- Keeps the front window in an underwater camera can, and clamps the can to the drone's bow.
- Datum: front face of the can's flange, 86 mm across; z forward.
- Can: 56 mm outside, ending at z 14.5. The window is 50 mm across and flush with that end; the bore behind it is 40 mm and must not be shaded.
- Flange: eight holes on a radius of 33 mm, 45 degrees apart. Behind its 2.5 mm lie M3 threads in plastic.
- Outside water presses the window home. The part only has to keep it from working out at the surface, and must not squeeze it.
- It is the foremost piece and gets knocked against walls.
- Sea water, 20 m.
- One per drone, 20 drones a year.

This ring takes knocks, touches a soft window and sits on aluminium in sea water, so it is acetal. It is turned with a domed front, then bored from the back and drilled.

A lip with a 42 mm eye overlaps the 50 mm window by 4 mm all round, yet is wider than the 40 mm bore behind. The lip starts at z 14.6, which is 0.1 mm clear of the can. The screws therefore clamp the flange and never the window. The eye flares by 2 mm at the front to open the view.

The 56.2 mm bore centres on the can. The body is 79 mm across and 18.5 mm long. Eight M3 x 20 screws seat at z 8 in 6.5 mm pockets. Through 8 mm of bezel and 2.5 mm of flange, they have 9.5 mm left for the threads behind, which are 14 mm deep. That is about three diameters, which suits plastic.

The seats lie this deep to shelter the 3 mm high heads. The dome falls away outward: with seats at z 11 the heads' outer edges would stand 1.2 mm proud of it, and a slanting knock would land on steel. At z 8 the heads are 0.7 mm under the dome, and the pockets still have 1.25 mm of wall outside them at the shoulder.

The part in build123d (millimetres):

```python
"""Bezel."""

import math
from build123d import *

LENGTH = 596
CAP_X = 537
CLEAR = {2: 2.4, 2.2: 2.5, 2.5: 2.9, 2.9: 3.3, 3: 3.4, 4: 4.5, 5: 5.5, 10: 10.2}  # clearance holes by thread
CAP_L = 38
CAN_FLANGE = (86, 2.5)
CAN_D = 56
CAN_TOP = 55
BEZEL_Z, BEZEL_L = CAP_L + CAN_FLANGE[1], LENGTH - CAP_X - CAP_L - CAN_FLANGE[1]
BEZEL_R, BEZEL_SHOULDER, BEZEL_FACE_R, BEZEL_ARC, BEZEL_EYE = 39.5, (37.5, 9), 24, 17, 42
BEZEL_RIM, BEZEL_SCREWS, BEZEL_SCREW_R, BEZEL_SEAT, BEZEL_POCKET = 4, 8, 33, 8, 6.5  # the seat keeps the screws' heads under the dome
UP = (Align.CENTER, Align.CENTER, Align.MIN)
CUT = Mode.SUBTRACT
Z = Vector(0, 0, 1)


def polar(r, angle):
    return r * math.cos(math.radians(angle)), r * math.sin(math.radians(angle))


def facing(at, way, side=None):
    """A place whose z points along way, and whose x along side."""
    return Plane(origin=at, x_dir=side, z_dir=way).location


def rod(d, start, way, length, mode=Mode.ADD):
    """A round boss or hole."""
    with Locations(facing(start, way)):
        Cylinder(d / 2, length, rotation=(0, 0, 35), align=UP, mode=mode)


BEZEL_HOLES = [polar(BEZEL_SCREW_R, 360 / BEZEL_SCREWS * k) for k in range(BEZEL_SCREWS)]
BEZEL_INSIDE = [(CAN_D / 2 + 0.6, 0), (CAN_D / 2 + 0.1, 0.5), (CAN_D / 2 + 0.1, CAN_TOP - BEZEL_Z + 0.1), (BEZEL_EYE / 2, CAN_TOP - BEZEL_Z + 0.1),
                (BEZEL_EYE / 2, BEZEL_L - 2), (BEZEL_EYE / 2 + 2, BEZEL_L)]

with BuildPart() as bezel:
    with BuildSketch(Plane.XZ):
        with BuildLine():
            Polyline(BEZEL_SHOULDER, (BEZEL_R, BEZEL_RIM), (BEZEL_R, 0), *BEZEL_INSIDE, (BEZEL_FACE_R, BEZEL_L))
            RadiusArc((BEZEL_FACE_R, BEZEL_L), BEZEL_SHOULDER, BEZEL_ARC)
        make_face()
    revolve(axis=Axis.Z)
    with Locations(*BEZEL_HOLES):
        rod(CLEAR[3], (0, 0, 0), Z, BEZEL_L, CUT)
        rod(BEZEL_POCKET, (0, 0, BEZEL_SEAT), Z, BEZEL_L, CUT)

result = bezel.part
```
